- Seals a radio's flanged case against the outside of a 2.2 mm plastic housing wall.
- Datum: the middle of the flange. The flange is six-sided, with corners at (±71, 0) and (±52, ±29) mm, rounded to 4 mm.
- Two M4 screws with lock nuts, 116 mm apart on the long axis, clamp it through the wall.
- The radio's 3 mm lead passes through a 10 mm hole in the wall, at the middle.
- The wall is thermoformed, so it isn't perfectly flat.
- Rain and wash jets, IP65, 0 to 50 °C.
- 60 a year.

Only two screws press on a flange 142 mm long, and the wall behind it is uneven. The seal must therefore be soft and fairly thick. Closed-cell EPDM sponge, 3 mm thick, is squeezed to about 2 mm and follows the wall. It does bend the wall somewhat: squeezed by a third, even a soft grade presses back with 0.02 to 0.05 MPa, or 140 to 350 N over the gasket's 7000 mm². So the grade must be a soft one, and the screws must not be driven tight. Nothing stops them at 2 mm: each gets about one and a half turns after the foam is touched (1 mm at a pitch of 0.7 mm), and its lock nut holds it there.

It covers the whole flange instead of forming a narrow ring. The outline is the flange's own, so it is easy to place. Water has to cross at least 8 mm of foam to reach a screw hole, and much more to reach the lead.

There are three holes: 4.5 mm for each screw, and 10 mm in the middle to match the wall. The shape is flat and the number small, so it is laser-cut from sheet without a cutting die.

CAD program (FreeCAD, mm):

```python
"""Radio gasket."""

import FreeCAD as App
import Part
from FreeCAD import Vector

CLEAR = {3: 3.4, 4: 4.5, 5: 5.5, 6: 6.6, 8: 8.5}
GASKET_T = 3
RADIO_BOLTS = 116
RADIO_HOLE = 10


def both_halves(half):
    return [*half, *[(-a, b) for a, b in reversed(half)]]


def rounded(points, r, t):
    corners = [Vector(x, y, 0) for x, y in points]
    outline = Part.makePolygon(corners + corners[:1])
    plate = Part.Face(outline).extrude(Vector(0, 0, t))
    uprights = [e for e in plate.Edges if e.BoundBox.ZLength > t / 2]
    return plate.makeFillet(r, uprights)


def drilled(holes, t):
    return [
        Part.makeCylinder(d / 2, t + 2, Vector(x, y, -1))
        for d, spots in holes
        for x, y in spots
    ]


RADIO_HOLES = [(-RADIO_BOLTS / 2, CLEAR[4]), (0, RADIO_HOLE), (RADIO_BOLTS / 2, CLEAR[4])]


def radio_flange(t):
    return rounded(both_halves([(52, -29), (71, 0), (52, 29)]), 4, t)


def make_radio_gasket():
    gasket = radio_flange(GASKET_T)
    return gasket.cut(drilled([(d, [(x, 0)]) for x, d in RADIO_HOLES], GASKET_T))


result = make_radio_gasket()
Part.show(result)
```
